Above a grooming table a horizontal boom holds the dog's tether. This upright carries the boom. Datum: the top of its socket at the table's edge.

- The socket is square, 21 mm inside and 57 mm deep. An M8 clamp stud, 34 mm down, presses diagonally on a corner of the upright. Its lower end gets a 3 mm closing cap that must not stick out below the socket at the highest setting.
- The boom rests on the upper end, at least 600 mm above the datum. Two side plates there, 20 mm apart inside, hold its hinge.
- A tool tray's collar, 21 mm square inside, slides along it.
- The groomer lowers it for small dogs.
- Tether pull: 150 N down, 258 mm in front of its axis.
- Wet hands, disinfectant, constant sliding.
- Yearly need: 2,000.

Clamps and a collar slide along it, so paint wouldn't last. It is stainless 304 square tube, sawn, welded to the side plates and polished.

The 20 mm size fits the 21 mm socket and collar with 1 mm of play and sets the side plates 20 mm apart. The pull gives 150 x 258 = 39 N m. On a 2 mm wall that is 56 MPa, and the top leans about 6 mm. The wall also has to stand the clamp stud, which meets it at a corner, its stiffest place.

The length is 683 mm: 54 mm in the socket, so that the cap ends flush with its bottom, and 629 mm above. Both ends are cut square; the upper one is the boom's seat. There are no holes, so it can be clamped at any height from there down.

The model, in CadQuery:

```python
"""Arm post, lying along +X with its lower end at x = 0.

At the highest setting the socket's top, the brief's datum, is at x = 54.
TOP_Z (the socket's top) and ARM_TOP are heights above the floor.
"""

import cadquery as cq

ARM = (20, 20, 2)
PLUG_CAP = 3
TOP_Z = 700
SOCKET_L = 57
ARM_TOP = 1329
ARM_L = ARM_TOP - TOP_Z + SOCKET_L - PLUG_CAP  # at its highest setting the post's plug is flush with the socket's end
section = ARM
length = ARM_L

w, h, wall = section
bore = (
    cq.Workplane("YZ")
    .rect(w - 2 * wall, h - 2 * wall)
    .extrude(length)
    .edges("|X")
    .fillet(wall)
)
tube = (
    cq.Workplane("YZ")
    .rect(w, h)
    .extrude(length)
    .edges("|X")
    .fillet(2 * wall)
    .cut(bore)
)

result = tube
```
